- Houses the connections of a 460 V pump motor, on the motor's side. Datum: centre of the back face; x right, y up, z outward.
- Behind: four 7.2 mm metal collars with M4 threads beyond, on a 50 mm square. The leads arrive through a 47 mm square opening.
- In front: cover, 93 mm square with 7 mm corners, four M4 screws on a 79 mm square.
- Terminal board: M4 screws at x ±32, y 6; back face at z 15.3.
- Earth screw M4 at (32, -11.5) and cable-clamp screw M4 at (-17, -35), both at z 15.3.
- Cable entry M16 x 1.5, facing down, at x 0, z 20. Behind the thread a rubber grommet snaps into a 12 mm hole; its barb is 14 mm across.
- Splashes, IP54; pulls on the cable.
- 6,000 a year.

The box has to be tight, earthed and strong enough for a cable gland, with many fixing points inside. A380 die casting forms them all in one shot, parted at the mouth. It needs no slide, as the entry is cut afterwards.

It is 93 mm square at the mouth and 32.5 mm deep, with 3 mm walls that taper 9° toward the back. Four corner bosses take the cover screws, in threads 11 mm deep. Four stands rise to z 15.3 for board, earth and clamp. The clamp's stand takes the cable's pull, so a 6 mm web ties it to the wall.

A 3 mm wall is too thin for a gland, so a boss thickens it to about 12 mm at the entry. That holds 7.2 mm of thread, a 14.5 mm relief where the grommet's barb can open, and the plain 12 mm seat.

The floor's 42 mm opening passes the leads and leaves metal round the 4.5 mm screw holes. Threads and entry are cut in a jig.

The model, in CadQuery:

```python
"""Terminal box."""

import math
import cadquery as cq

M4 = 4
M4_CLEAR = 4.5
CAST_DRAFT = 2
PAD_PITCH = 50
BOX_SIDE, BOX_H, BOX_TAPER, BOX_CORNER, BOX_EDGE, BOX_WALL = 93, 32.5, 9, 7, 5, 3
COVER_PITCH = 79
ENTRY_D, ENTRY_AT, ENTRY_PAD, SPARE_PAD = 16, 20, (48, 25), (36, 20)  # M16 x 1.5 to EN 60423
ENTRY_BOSS, ENTRY_THREAD, ENTRY_CORE, ENTRY_DRILLED, ENTRY_SEAT = (20, 12), 7.2, 14.5, 9.5, 12
CLIP_ARM = 13
CLIP_AT = (-17, -22)
FLOOR_OPEN, STAND_R, BOARD_PITCH, BOARD_EAR_Y, BOARD_UP, EARTH_AT = 42, 4.2, 64, -6, 12, (32, -11.5)
COVER_THREAD, STAND_THREAD, STAND_H = 11, 8.5, 15.3
ENTRY = cq.Plane.XY(origin=(0, -BOX_SIDE / 2, ENTRY_AT))


def corners(pitch):
    return [(x * pitch / 2, y * pitch / 2) for x, y in ((1, 1), (-1, 1), (-1, -1), (1, -1))]


def lean(height, angle):
    return height * math.tan(math.radians(angle))


BOARD_SCREWS = [(side * BOARD_PITCH / 2, BOARD_EAR_Y) for side in (-1, 1)]
CLIP_SCREW = (CLIP_AT[0], CLIP_AT[1] - CLIP_ARM)
STANDS = [*((x, y + BOARD_UP) for x, y in BOARD_SCREWS), EARTH_AT, CLIP_SCREW]


def rounded(width, height, corner):
    return cq.Sketch().rect(width, height).vertices().fillet(corner)


def frustum(z, height, side, taper, corner):
    """Feature: a rounded square that narrows from z over the height, up or down."""
    end = side - 2 * lean(abs(height), taper)
    wide = rounded(side, side, corner).moved(cq.Location((0, 0, z)))
    narrow = rounded(end, end, corner).moved(cq.Location((0, 0, z + height)))
    return cq.Workplane("XY").placeSketch(wide, narrow).loft(ruled=True)


def cones(points, z, bottom, top, height):
    """Feature: upright cones that stand on z."""
    cone = cq.Solid.makeCone(bottom, top, height)
    return cq.Workplane("XY", origin=(0, 0, z)).pushPoints(points).eachpoint(lambda at: cone.moved(at), True)


def box_room(z, depth, side, taper, boss):
    """Inside of the box, from the mouth at z down, less the four screw bosses."""
    room = frustum(z, -depth, side - 2 * BOX_WALL, taper, BOX_CORNER)
    grow = lean(depth, CAST_DRAFT)
    head = rounded(4 * boss, 4 * boss, boss)
    foot = rounded(4 * boss + 2 * grow, 4 * boss + 2 * grow, boss + grow)
    for x, y in corners(COVER_PITCH + 2 * boss):
        room = room.cut(
            cq.Workplane("XY")
            .placeSketch(head.moved(cq.Location((x, y, z))), foot.moved(cq.Location((x, y, z - depth))))
            .loft()
        )
    return room.faces("<Z").edges().fillet(1.5)


def box_casting():
    # thickens the wall for a gland's whole thread and the grommet's seat
    entry_boss = (
        cq.Workplane("XY", origin=(0, -BOX_SIDE / 2, BOX_WALL))
        .placeSketch(rounded(ENTRY_BOSS[0], 2 * ENTRY_BOSS[1], 2))
        .extrude(BOX_H, taper=1)
    )
    # ties the cable clamp's stand to the wall
    web = (
        cq.Workplane("XY", origin=(CLIP_SCREW[0], -BOX_SIDE / 2, BOX_WALL))
        .slot2D(2 * (CLIP_SCREW[1] + BOX_SIDE / 2) + 2 * BOX_WALL, 2 * BOX_WALL, 90)
        .extrude(STAND_H - BOX_WALL, taper=CAST_DRAFT + 1)
    )
    box = frustum(BOX_H, -BOX_H, BOX_SIDE, BOX_TAPER, BOX_CORNER).faces("<Z").edges().fillet(BOX_EDGE)
    # Flat pads: the cable entry below, and a spare one on the left
    for (x, y), (width, depth) in (((0, -1), ENTRY_PAD), ((-1, 0), SPARE_PAD)):
        out = BOX_SIDE / 2 + 0.3
        face = cq.Plane(origin=(x * out, y * out, BOX_H), xDir=(-y, x, 0), normal=(x, y, -lean(1, 1)))
        box = box.union(cq.Workplane(face).placeSketch(rounded(width, 2 * depth, BOX_CORNER)).extrude(-6))
    box = box.cut(
        cq.Workplane("XY", origin=(0, 0, BOX_H)).box(2 * BOX_SIDE, 2 * BOX_SIDE, BOX_SIDE, centered=(True, True, False))
    )
    room = box_room(BOX_H, BOX_H - BOX_WALL, BOX_SIDE, BOX_TAPER, STAND_R)
    return (
        box.cut(room.cut(entry_boss).cut(web))
        .union(cones(STANDS, BOX_WALL, STAND_R + 0.6, STAND_R, STAND_H - BOX_WALL))
        .cut(frustum(BOX_WALL, -BOX_WALL, FLOOR_OPEN, 6, BOX_EDGE))
        .cut(cones(corners(PAD_PITCH), 0, M4_CLEAR / 2, M4_CLEAR / 2 + 0.2, BOX_WALL))
    )


box = box_casting()
for points, top, depth in ((corners(COVER_PITCH), BOX_H, COVER_THREAD), (STANDS, STAND_H, STAND_THREAD)):
    box = box.cut(cq.Workplane("XY", origin=(0, 0, top)).pushPoints(points).circle(M4 / 2).extrude(-depth))

# The entry's thread, its run-out and a plain seat for the grommet
thread, core, seat, end = ENTRY_D / 2, ENTRY_CORE / 2, ENTRY_SEAT / 2, ENTRY_BOSS[1] + 1
entry = (
    cq.Workplane(ENTRY)
    .polyline([
        (0, -1), (thread, -1), (thread, ENTRY_THREAD), (core, ENTRY_THREAD), (core, ENTRY_DRILLED),
        (seat, ENTRY_DRILLED + lean(core - seat, 31)), (seat, end), (0, end),
    ])
    .close()
    .revolve(360, (0, 0, 0), (0, 1, 0))
)

result = box.cut(entry)
```
